One of the two side members that link shoulder to elbow in a desktop robot arm. Measure from the shoulder axis and from the end face of the hub that the member is fixed to.

At the shoulder, the hub is 19 mm across and has four M3 threads on a 14 mm circle. A 5 mm spacer turns independently through the centre. A 20 mm disc also turns there, with its face 3 mm from the hub's end, and nothing may touch it.

At the elbow, 112 mm away, a pressed-in bush with a 4.23 mm spigot, 1 mm long, carries the pivot.

Assume that this member alone may see the shoulder servo's full stall torque of 1.47 N m, and that sideways pushes on the forearm try to twist the arm. Keep it light, since it moves. We build 1,000 arms a year.

With 3 mm between hub and disc, 2 mm sheet leaves a 1 mm running gap, so no screw head may stand proud. The four hub holes are countersunk 6.72 mm for flat-headed M3 screws. Their 4 mm through-holes stop the cone early and leave a land of about 0.6 mm instead of a knife edge.

The plate is laser-cut 5052-H32. The countersinks and the elbow hole are finished in one jig, which holds the 112 mm centres. The elbow hole is reamed to 4.2 mm for the bush's press fit.

The outline tapers from 16 mm radius at the shoulder to 9 mm at the elbow, following the bending moment. Its depth also resists twist edgewise. Weight comes out along the middle, where bending stress is low. At the largest window, 13.5 mm across and 59 mm out, 1.47 × 53 / 112 = 0.70 N m is left at stall, which gives only about 4 MPa. The centre hole is 5.6 mm, clear of the turning spacer.

CAD program (FreeCAD, mm):

```python
"""Idler arm plate."""

import math
import FreeCAD as App
import Part
from FreeCAD import Vector

SHEET = 2
M3 = 3
SUNK_HEAD, SUNK_HOLE = 6.72, 4  # ISO 10642 M3; the wide hole leaves a land under the countersink
CLINCH_D = 4.2  # reamed elbow hole, which the bush's 4.23 spigot is pressed into
SPACER_D = 5
HORN_PCD = 14
HORN_HOLES = [(HORN_PCD / 2, 0), (0, HORN_PCD / 2), (-HORN_PCD / 2, 0), (0, -HORN_PCD / 2)]
LEAD_IN = 0.3
ARM = 112
ARM_HUB_R = 16
ARM_END_R = 9
ARM_WINDOW_X, ARM_WINDOW_D = 59, 13.5
IDLER_HOLE = SPACER_D + 0.6


def link_outline(length, r0, r1):
    """Two circles and their tangents."""
    sin = (r0 - r1) / length
    cos = math.sqrt(1 - sin * sin)
    big_top = Vector(r0 * sin, r0 * cos, 0)
    big_bottom = Vector(r0 * sin, -r0 * cos, 0)
    small_bottom = Vector(length + r1 * sin, -r1 * cos, 0)
    small_top = Vector(length + r1 * sin, r1 * cos, 0)
    big = Part.Arc(big_top, Vector(-r0, 0, 0), big_bottom)
    small = Part.Arc(small_bottom, Vector(length + r1, 0, 0), small_top)
    return Part.Face(Part.Wire([
        big.toShape(),
        Part.LineSegment(big_bottom, small_bottom).toShape(),
        small.toShape(),
        Part.LineSegment(small_top, big_top).toShape(),
    ]))


def seat(d):
    """The radii of a reamed hole in sheet, with its lead-in."""
    return d / 2, d / 2 + LEAD_IN


def countersunk_hole(x, y, radius, sink_radius):
    """A through hole with a 90 degree countersink at the top of the sheet."""
    sink = sink_radius - radius
    hole = Part.makeCylinder(radius, SHEET - sink, Vector(x, y, 0))
    return hole.fuse(Part.makeCone(radius, sink_radius, sink, Vector(x, y, SHEET - sink)))


def arm_plate(centre_hole):
    plate = link_outline(ARM, ARM_HUB_R, ARM_END_R).extrude(Vector(0, 0, SHEET))
    for x, d in ((0, centre_hole), (ARM_WINDOW_X, ARM_WINDOW_D), (78, 6.5), (95, 3.5)):
        plate = plate.cut(Part.makeCylinder(d / 2, SHEET, Vector(x, 0, 0)))
    window = Part.makeBox(21, 4, SHEET, Vector(33 - 21 / 2, -4 / 2, 0))
    corners = [e for e in window.Edges if e.BoundBox.ZLength > SHEET / 2]
    plate = plate.cut(window.makeFillet(1, corners))
    for x, y in ((19, 11), (19, -11)):
        plate = plate.cut(Part.makeCylinder(M3 / 2, SHEET, Vector(x, y, 0)))
    return plate


p = arm_plate(IDLER_HOLE)
for x, y in HORN_HOLES:
    p = p.cut(countersunk_hole(x, y, SUNK_HOLE / 2, SUNK_HEAD / 2))
p = p.cut(countersunk_hole(ARM, 0, *seat(CLINCH_D)))

result = p
Part.show(result)
```
